- Purpose: join a swinging radiometer to its shaft, and give a launch latch something to hold.
- Datum: the shaft's axis; x toward the radiometer.
- Shaft: 10 mm, with a 3 mm cross hole square to x. The lug's room along the shaft starts at a gear's hub; the cross hole, the plate's screws and the middle of the latch's slot all lie 6 mm beyond it.
- Radiometer: its flat back plate, 6 mm thick, lies at x = 27 mm, with two countersunk M4 screws 13 mm either side of the axis.
- Latch: a 6 mm pin parallel to the shaft, at x = -95 mm. It crosses a slot 14 mm wide, whose far end is at x = -117 mm. The lug swings into this slot from the side.
- Force at the pin: 260 N in a 7 g launch.
- In flight: up to 5.7 N m, turning ±60°.
- Make three a year.

One flat piece can do both jobs, since the shaft, the plate's screws and the latch pin all meet one plane square to the shaft. It is milled from 6061-T6, 12 mm thick, which leaves 2 mm in the latch's slot.

Toward the radiometer it widens to 38 mm, so the two M4 threads, 9.5 mm deep, have metal round them and the plate can't rock. Round the shaft it is 24 mm wide, with a reamed 10 mm bore and a 3 mm pin hole right across.

The arm narrows from 24 to 18 mm and ends at x = -105. Its hole is 6.5 mm, so the 6 mm pin enters and leaves freely, with about 6 mm of metal round it.

At launch 260 N x 95 mm = 25 N m bends the lug at the shaft. Across the bore, less the pin hole, this gives about 31 MPa, far below what 6061-T6 carries.

The model, in FreeCAD:

```python
"""Scan lock lug. Its arm is pinned in the latch's slot for launch: 260 N at 7 g."""

import FreeCAD as App
import Part
from FreeCAD import Vector

LATCH_PIN_D = 6
CRADLE_Y = 27
CRADLE_SCREW = (54, 13)
SCAN_LOCK = -95
PITCH = {3: 0.5, 4: 0.7, 5: 0.8, 6: 1, 8: 1.25, 10: 1.5}
X, Y, Z = Vector(1, 0, 0), Vector(0, 1, 0), Vector(0, 0, 1)


def pair(point):
    return [(point[0], -point[1]), tuple(point)]


def slab(points, low, high):
    outline = [Vector(x, y, low) for x, y in points]
    return Part.Face(Part.makePolygon(outline + outline[:1])).extrude(Z * (high - low))


def rounded(shape, corners, radius):
    """The upright edges at the corners (x, y) rounded, on a slab centred on z = 0."""
    middles = [Vector(x, y, 0) for x, y in corners]
    edges = [e for e in shape.Edges if any((e.CenterOfMass - m).Length < 1e-3 for m in middles)]
    return shape.makeFillet(radius, edges)


def drilled(shape, places, way, d, depth):
    for place in places:
        shape = shape.cut(Part.makeCylinder(d / 2, depth, Vector(*place), way * -1))
    return shape


def tapped(shape, places, way, d, depth):
    shape = drilled(shape, places, way, d, depth)
    return drilled(shape, places, way, round(d - PITCH[d] + 0.01, 1), depth + 3 * PITCH[d])


LUG_OUTLINE = [(-12, -12), (10, -12), (16, -19), (CRADLE_Y, -19), (CRADLE_Y, 19), (16, 19), (10, 12), (-12, 12)]


def scan_lug_holes(shape):
    shape = drilled(shape, [(0, 0, 6)], Z, 10, 12)
    shape = drilled(shape, [(0, 12, 0)], Y, 3, 24)
    return tapped(shape, [(CRADLE_Y, side * CRADLE_SCREW[1], 0) for side in (-1, 1)], X, 4, 9.5)


arm_end = pair((SCAN_LOCK - 10, 9))
part = slab([*LUG_OUTLINE, *arm_end[::-1]], -6, 6)
part = rounded(part, pair((10, 12)), 5.5)
part = rounded(part, [*pair((16, 19)), *pair((CRADLE_Y, 19)), *arm_end], 3)
part = scan_lug_holes(part)
part = drilled(part, [(SCAN_LOCK, 0, 6)], Z, LATCH_PIN_D + 0.5, 12)

result = part
Part.show(result)
```
